Each jaw of a carton gripper swings through some 20 degrees on this part, by way of plain bushes with a 25 mm bore. One end lies in a reamed 25 mm hole through a 10 mm plate and finishes flush with its outer face under a washer; the other butts against a second plate, 374 mm from the first plate's inner face, and an M10 screw holds each end. If a jaw is blocked, up to 22 kN acts across it on a line 72 mm from the middle of the first plate. Dust is everywhere, the bushes want a smooth surface, and 400 a year are needed.

Bending in the blocked case decides the material. Between supports 379 mm apart, the moment is 22,000 x 72 x 307 / 379 = 1,280 N m. At 25 mm diameter that makes about 840 MPa. Mild steel would stay bent, so the shaft is 42CrMo4, tempered to 34 HRC, which yields at about 930 MPa. A 20 mm shaft would see over 1,600 MPa. The margin is thin, but this is a rare overload, not a working cycle.

The length of 384 mm spans the gap and the first plate's thickness. The shaft is a plain cylinder without shoulders, so it can be pushed in through the reamed hole with the jaw in place. Both ends are tapped M10, 25 mm deep, and chamfered 0.8 mm.

The diameter is ground to 24.96 mm after tempering, for the bushes and the hole, and zinc keeps rust off.

CAD program (OpenSCAD, mm):

```openscad
// Hinge shaft. z = 0 is the end that butts against the second plate; the first plate's outer face is at the top.

$fn = 96;
eps = 0.01;

FIT = 0.04;  // clearance, taken off the shaft's diameter
LEAD = 0.8;  // lead-in chamfer
POINT = 140; // angle of the carbide drill's point

// M10 thread
TAP_D = 10;
TAP_PITCH = 1.5;
TAP_DRILL = 8.5;
TAP_DEPTH = 25;

FRAME_X = 187; // half the gap between the two plates
FRAME_T = 10;  // the first plate's thickness
SHAFT_D = 25;
SHAFT_L = 2 * FRAME_X + FRAME_T;

function pilot_radius(d) = (d - FIT) / 2;

// How deep the full diameter of a blind hole's drill goes.
function drilled_depth(depth, pitch) = depth + 3 * pitch;

// A tapped hole down from z = 0.
module tapped_hole() {
    r = TAP_D / 2;
    core = TAP_DRILL / 2;
    end = drilled_depth(TAP_DEPTH, TAP_PITCH);
    rotate_extrude()
        polygon([
            [0, eps], [0, -end - core / tan(POINT / 2)],
            [core, -end], [core, -TAP_DEPTH],
            [r, -TAP_DEPTH], [r, eps]
        ]);
}

module ground_rod(d, length) {
    r = pilot_radius(d);
    rotate_extrude()
        polygon([
            [0, 0], [r - LEAD, 0], [r, LEAD],
            [r, length - LEAD], [r - LEAD, length], [0, length]
        ]);
}

difference() {
    ground_rod(SHAFT_D, SHAFT_L);
    translate([0, 0, SHAFT_L]) tapped_hole();
    rotate([180, 0, 0]) tapped_hole();
}
```
